This lid closes the round electrical cup of a fuel level transmitter against weather. Heights count from the lid's seat on two studs.
- Studs: M4 tapped, at 27 mm either side of the centre; their top faces carry the lid.
- Cup: 70 mm outside, rim 1.2 mm below the seat.
- Gasket on the rim: 63 to 70 mm ring, 1.5 mm thick when free.
- Screws: M4, 10 mm long under the head, on 0.8 mm sealing washers; at least 5 mm must engage in the studs.
- Room: a neighbouring block leaves a 74.5 mm circle, down to 4 mm below the seat.
- Rain should not run straight onto the gasket.
- 1,000 a year.

The lid must press a ring gasket with only two screws and shed water past the joint. It is turned from aluminium 6061-T6 bar, drilled and painted; that makes swarf, but needs no tool of its own.

The plate is 3.5 mm thick. With the 0.8 mm washer, that leaves 5.7 mm of each screw in its stud. Because the plate lands on the studs, the gasket is squeezed from 1.5 to 1.2 mm however hard the screws are turned. Whether the squeeze stays even midway between the screws is to be tested.

A skirt reaches 3.5 mm below the seat and overlaps the cup by 2.3 mm. Its 70.4 mm bore clears the cup by 0.2 mm all round, and its 73.5 mm outside leaves 0.5 mm to the block. The screw holes are 4.3 mm, and the top edge is rounded to 1.5 mm.

The model, in CadQuery:

```python
"""Cover."""

import cadquery as cq

STUD_Y = 27
COVER_D, COVER_BORE, COVER_H, COVER_T, COVER_EDGE, COVER_HOLE = 73.5, 70.4, 7, 3.5, 1.5, 4.3

result = (
    cq.Workplane("XY")
    .workplane(offset=COVER_T - COVER_H)
    .circle(COVER_D / 2)
    .extrude(COVER_H)
    .faces(">Z")
    .edges()
    .fillet(COVER_EDGE)
    .cut(cq.Workplane("XY").circle(COVER_BORE / 2).extrude(-COVER_H))
    .cut(
        cq.Workplane("XY")
        .pushPoints([(0, STUD_Y), (0, -STUD_Y)])
        .circle(COVER_HOLE / 2)
        .extrude(COVER_H, both=True)
    )
)
```
